- An outdoor robot's shell is notched from below, to drop over the wheel bearings. This part shuts each notch off from the dry inside.
- Datum: the axle's centre line, where it leaves the upright hull plate.
- The bearing's flange, 88 mm across, lies on that plate and must stay free.
- A level sill runs 48 mm below the axle.
- The notch is 67 mm wide, centred on the axle, and ends square 33.5 mm above it.
- The shell's inner wall stands 27.3 mm from the plate at sill height and 24.4 mm at axle height, leaning inward by 3.5°. A 5 mm foam seal goes between, to be squeezed to about 3.4.
- Foam strips on the sill end 53.5 mm either side of the axle and must press on this part. Rigid strips begin at 55 mm.
- Rain and road spray; no load but the foam.
- 400 a year.

The foam needs an unbroken face from sill to sill, so the part is an arch: two straight legs up to axle height and a half circle over them. Its inside radius is 46 mm, which clears the bearing flange by 2. Its outside is 54 mm from the axle, so the strips on the sill press on it by 0.5 at each side.

The 8 mm wall is there for the seal: it gives the foam a face 8 mm wide. The notch's upper corners lie 47.4 mm from the axle, so there the shell presses on only the outer 6.6 mm of the foam; everywhere else it covers the full width.

The outer face is cut at the shell's own slant. The arch is 23.9 mm deep at the sill and 17.7 at the crown, so the foam is squeezed evenly all the way round.

It is printed in PA12 powder. At 400 a year the slanted face then costs no tool and no machining. The back and the feet are flat, to be bedded in sealant on plate and sill.

The model, in CadQuery:

```python
"""Axle cowl. An arch on the sill that shuts the shell's notch off from the inside; z points outward, y is up."""

import cadquery as cq

TYRE_D = 300
AXLE_Z = TYRE_D / 2
HULL_X = 166
SILL_Z = 102
SHELL_ROWS = ((104, 196, 352, 26), (251, 187, 337, 46), (259, 181, 331, 42), (292, 178, 327, 40))
SKIRT_WALL = 2.8  # the sheet is drawn thinner down the walls
COWL_R = 46
COWL_WALL = 8
COWL_GAP = 3.4


def cowl_depth(y):
    """From the side plate to the foam on the shell's leaning wall, so far above the axle."""
    (z0, x0, *_), (z1, x1, *_) = SHELL_ROWS[:2]
    return x0 + (x1 - x0) * (AXLE_Z + y - z0) / (z1 - z0) - SKIRT_WALL - HULL_X - COWL_GAP


def arch(foot):
    outer = COWL_R + COWL_WALL
    return (
        cq.Workplane("XY")
        .moveTo(-outer, foot - AXLE_Z)
        .lineTo(-outer, 0)
        .threePointArc((0, outer), (outer, 0))
        .lineTo(outer, foot - AXLE_Z)
        .lineTo(COWL_R, foot - AXLE_Z)
        .lineTo(COWL_R, 0)
        .threePointArc((0, COWL_R), (-COWL_R, 0))
        .lineTo(-COWL_R, foot - AXLE_Z)
        .close()
    )


reach = COWL_R + COWL_WALL + 1
above_wall = (
    cq.Workplane("YZ")
    .polyline([(-reach, cowl_depth(-reach)), (reach, cowl_depth(reach)), (reach, 40), (-reach, 40)])
    .close()
    .extrude(reach, both=True)
)
cowl = arch(SILL_Z).extrude(30).cut(above_wall)

result = cowl
```
